A driven axle has a steel tube on each side of its gear case, and this part fixes the tube to the case; 100 are needed a year. The tube's seat is 41 mm in diameter. The case offers a flat face of 72 mm radius with four M8 threads on an 84 mm circle, at 45 degrees to the horizontal, and an O-ring recess 42.3 mm across around the tube. On the outside, a 5 mm suspension plate shares the two forward screws. Two 6 mm dowels on the same 84 mm circle, 72 degrees above and below the forward direction, pass up to 95 N m between that plate and this part.

A round plate does the job, cut by laser from S235 and welded to the tube. It is faced together with the tube's pilot afterwards, since welding pulls it out of square; the blank is cut thicker for that and finishes at 8 mm.

The dowels stand 80 mm apart, so 95 N m puts about 1.2 kN on each. Over 6 × 8 mm that is 25 MPa, which mild steel bears easily. Their holes are reamed through this part and the suspension plate together, so that both dowels share the load. Both faces stay free of paint, because a coat would creep under the screws.

The diameter is 104 mm, which leaves 5.5 mm outside the 9 mm screw holes and stays well inside the case's face. The 41.2 mm bore fits the tube and is smaller than the O-ring's recess, so the plate also closes that.

The part in FreeCAD (millimetres):

```python
"""Axle flange. x points forward, and z outward along the tube from the gear case's face."""

import math
import FreeCAD as App
import Part
from FreeCAD import Vector

SIDES = (1, -1)  # the two sides of the forward direction, above and below


def polar(radius, angle):
    return radius * math.cos(math.radians(angle)), radius * math.sin(math.radians(angle))


CLEAR = {3: 3.4, 4: 4.5, 5: 5.5, 6: 6.6, 8: 9, 10: 11}
FLANGE_SEAT = 41
AXLE_FLANGE_D, AXLE_FLANGE_T, AXLE_PCD = 104, 8, 84
AXLE_SCREWS = [polar(AXLE_PCD / 2, a) for a in range(45, 360, 90)]
CRADLE_DOWEL, CRADLE_DOWELS = (6, 16), [polar(AXLE_PCD / 2, s * 72) for s in SIDES]  # diameter and length, and places; they pass the torque of drive and brake to the suspension plate
FLANGE_BORE = FLANGE_SEAT + 0.2


def holes(d, places, depth=8):
    """Holes through a wall; a tapped one is drawn at its thread's major diameter."""
    return [Part.makeCylinder(d / 2, 2 * depth, Vector(x, y, -depth)) for x, y in places]


flange = Part.makeCylinder(AXLE_FLANGE_D / 2, AXLE_FLANGE_T)
flange = flange.cut(
    holes(FLANGE_BORE, [(0, 0)], 2 * AXLE_FLANGE_T)
    + holes(CLEAR[8], AXLE_SCREWS, 2 * AXLE_FLANGE_T)
    + holes(CRADLE_DOWEL[0], CRADLE_DOWELS, 2 * AXLE_FLANGE_T)
)

result = flange
Part.show(result)
```
